- Clamps the rear rubber blade of a floor squeegee to its curved wall.
- Datum: the floor, and the centre of the wall's arc. The wall's outer face has a radius of 753 mm and spans 38.5 degrees each side of the middle. It reaches from 24 to 59 mm above the floor.
- The blade is 3 mm thick, lies on that face and reaches from the floor to 58 mm.
- Five M5 threads in the wall, 42 mm above the floor: in the middle, and at 17.7 and 35.4 degrees each side.
- A cover plate overhangs the blade at 59 mm.
- The blade's lip trails backward, away from the wall. It presses on the floor with up to 100 N and drags about as much.
- Dirty water and detergent; blades are changed often. 150 a year.

The rubber must be held evenly between screws about 234 mm apart, and its lip bends back against this part. A strip behind the whole blade does both.

It is 2 mm thick and stands from 20 to 57 mm above the floor, 2 mm under the cover plate. Its lower edge is 4 mm below the wall's, so the trailing lip bends over the strap and has 20 mm of free rubber. Spread along the strip, 100 N gives 0.1 N/mm and about 550 N mm between screws. Across a section with a hole that is 27 MPa.

The strip is laser cut flat, about 1,017 mm long, with 6 mm holes for the M5 screws. It is then rolled so that its inner face has the blade's outer radius of 756 mm. Stainless steel stands the detergent. The outline's edges are broken by 0.3 mm, to spare both rubber and fingers.

The part in build123d (millimetres):

```python
"""Rear strap. z = 0 is the floor, y points to the rear, and the centre of the wall's arc lies at x = 0, y = -128."""

import math
from build123d import *

def box(u0, u1, v0, v1, radius=0):
    return [(u0, v0, radius), (u1, v0, radius), (u1, v1, radius), (u0, v1, radius)]


PLATE = 5
EDGE_BREAK = 0.3  # on the outline, which a hand meets
BODY_Z0, BODY_Z1, STRAP_Z = 24, 59, 42
FRONT_ARC, REAR_ARC = (586, 830, 33.5), (622, 750, 38.5)  # y in the middle, radius and half angle of each wall's arc
BLADE_SCREWS = (-0.92, -0.46, 0, 0.46, 0.92)  # as parts of the half angle
SUB = Mode.SUBTRACT
X = Vector(1, 0, 0)
Z = Vector(0, 0, 1)
FRONT = Plane.XZ


def rounded(points, inset=0):
    """A face through the corners (u, v, radius), listed anticlockwise, and set in by inset."""
    arcs = []
    for a, b, c in zip(points[-1:] + points[:-1], points, points[1:] + points[:1]):
        p = Vector(*b[:2])
        u, v = (p - Vector(*a[:2])).normalized(), (Vector(*c[:2]) - p).normalized()
        turn = math.atan2(u.cross(v).Z, u.dot(v))
        p += Z.cross(u + v) * (inset / (1 + u.dot(v)))
        radius = max(b[2] - math.copysign(1, turn) * inset, 0) if len(b) > 2 and b[2] else 0
        reach = radius * math.tan(abs(turn) / 2)
        arcs.append((p - u * reach, u, p + v * reach))
    edges = []
    for (a, u, b), (c, _, _) in zip(arcs, arcs[1:] + arcs[:1]):
        if (b - a).length > 1e-6:
            edges.append(Edge.make_tangent_arc(a, u, b))
        if (c - b).length > 1e-6:
            edges.append(Edge.make_line(b, c))
    return Face(Wire(edges))


def at(point, way=Z, x_dir=None):
    """A place whose z axis points along way."""
    way = Vector(way).normalized()
    return Plane(Vector(point), x_dir=x_dir or (X if abs(way.X) < 1e-6 else Z.cross(way)), z_dir=way).location


def rod(d, length, places, mode=Mode.ADD):
    """Cylinders that rise from each place."""
    with Locations(*places):
        Cylinder(d / 2, length, align=(Align.CENTER, Align.CENTER, Align.MIN), mode=mode)


def holes(d, depth, places, above=1):
    """Holes that go down from each place."""
    rod(d, depth + above, [p * Pos(0, 0, -depth) for p in places], SUB)


def creases(part, least=35):
    """The edges at which two faces meet at more than the given angle."""
    beside = {}
    for face in part.faces():
        for edge in face.edges():
            beside.setdefault(edge, []).append(face)
    return ShapeList(e for e, f in beside.items() if len(f) == 2 and f[0].normal_at(e @ 0.5).get_angle(f[1].normal_at(e @ 0.5)) > least)


def arc_place(arc, part, out, z):
    """On a wall's arc, and out behind it, pointing to the rear."""
    y, radius, half = arc
    way = Vector(math.sin(math.radians(part * half)), math.cos(math.radians(part * half)))
    return at(Vector(0, y - radius, z) + way * (radius + out), way)


def curved(arc, out, t, z0, z1, d):
    """A strip along an arc, with the holes of the blade screws."""
    y, radius, half = arc
    centre = Location((0, y - radius, 0), (0, 0, 90 - half))
    revolve(centre * (FRONT * rounded(box(radius + out, radius + out + t, z0, z1))), Axis.Z.located(centre), 2 * half)
    holes(d, t + 1, [arc_place(arc, k, out + t, STRAP_Z) for k in BLADE_SCREWS])


STRIPS = {"front wall": (FRONT_ARC, 0, PLATE, BODY_Z0, BODY_Z1, 5), "rear wall": (REAR_ARC, -2, PLATE, BODY_Z0, BODY_Z1, 5),
          "front blade": (FRONT_ARC, -3, 3, 0, BODY_Z1 - 1, 6), "rear blade": (REAR_ARC, 3, 3, 0, BODY_Z1 - 1, 6),
          "front strap": (FRONT_ARC, -5, 2, 20, BODY_Z1 - 2, 6), "rear strap": (REAR_ARC, 6, 2, 20, BODY_Z1 - 2, 6)}  # arc, out, thickness, bottom, top, holes
NOTCHES, NOTCH_SIZE = [k / 5 for k in range(-4, 5)], (6, 8)


def squeegee_strip(name):
    with BuildPart() as p:
        curved(*STRIPS[name])
        if name == "front blade":  # notches let the water in
            with Locations(*[arc_place(FRONT_ARC, k, 0, 0) for k in NOTCHES]):
                Box(NOTCH_SIZE[0], 2 * NOTCH_SIZE[1], 12, mode=SUB)
    return p.part


blank = squeegee_strip("rear strap")
t = STRIPS["rear strap"][2]

with BuildPart() as p:
    add(blank)
    mouths = {e for face in p.faces() for wire in face.inner_wires() for e in wire.edges()}
    chamfer([e for e in creases(p.part) if e not in mouths and abs(e.length - t) > 1e-4], EDGE_BREAK)

result = p.part
```
